An air conditioner hangs on the outside of a cabinet door and must seal to it: IP55, -40 to +55 °C, 3,000 units a year, one seal each. All positions are from the centre of the door's cut-out, which is 164 wide and 344 high and must stay clear.

The unit's rear panel is flat over a width of 211, from 189 below the centre to 186.3 above it. Six M6 studs pass through the door at x = ±92, z = 0 and ±140. Round each stud a steel post, 8.7 in diameter, stands 3.8 out of the panel. The fitter tightens until the door meets these posts.

Eight screw heads, 5.6 across and 2.4 high, also stand on the panel, at x = ±92, z = ±54 and ±162. Water that creeps in along a stud must not get any further.

The steel posts fix the closed gap at 3.8, so the free thickness decides the squeeze. I take 6 mm soft closed-cell EPDM foam: (6 - 3.8) / 6 = 37 %. A 4 mm foam would be squeezed by only 5 % and could miss a slightly bent door.

The gasket is one die-cut frame, 204 x 372 outside, with a window the size of the cut-out. Being one piece, it has no joints at the corners to leak. Its side bars are 20 wide, and top and bottom 14. Adhesive on one face holds it to the panel while the unit is hung.

All fourteen holes are 9 mm. They fit the posts with 0.15 all round, which also places the gasket, and they clear the screw heads, which stay 1.4 below the closed door. At each hole 5.5 of foam remains on both sides, so water from a stud hole is shut in there.

The model, in OpenSCAD:

```openscad
// Door gasket.

$fn = 96;

T = 1.0;
WALL_X = 101;
OPEN_X = 82;
FIX_X = 92;
DOOR_Z = [49, 189, 329];  // six M6 studs on 184 x 280 for the cabinet's door
PANEL_Z = [27, 135, 243, 351];
GASKET_Z = 189;
CUT_OUT = [2 * OPEN_X, 344];  // the cut-out in that door
GASKET_T = 6;
GASKET = [2 * (WALL_X + T), 372];
SIDES = [-1, 1];
HOLE_D = 9;

module rounded_rectangle(size, r) {
    offset(r = r)
        square([size[0] - 2 * r, size[1] - 2 * r], center = true);
}

linear_extrude(height = GASKET_T)
    difference() {
        rounded_rectangle(GASKET, 3);
        rounded_rectangle(CUT_OUT, 1);
        for (s = SIDES, z = concat(PANEL_Z, DOOR_Z))
            translate([s * FIX_X, z - GASKET_Z])
                circle(d = HOLE_D);
    }
```
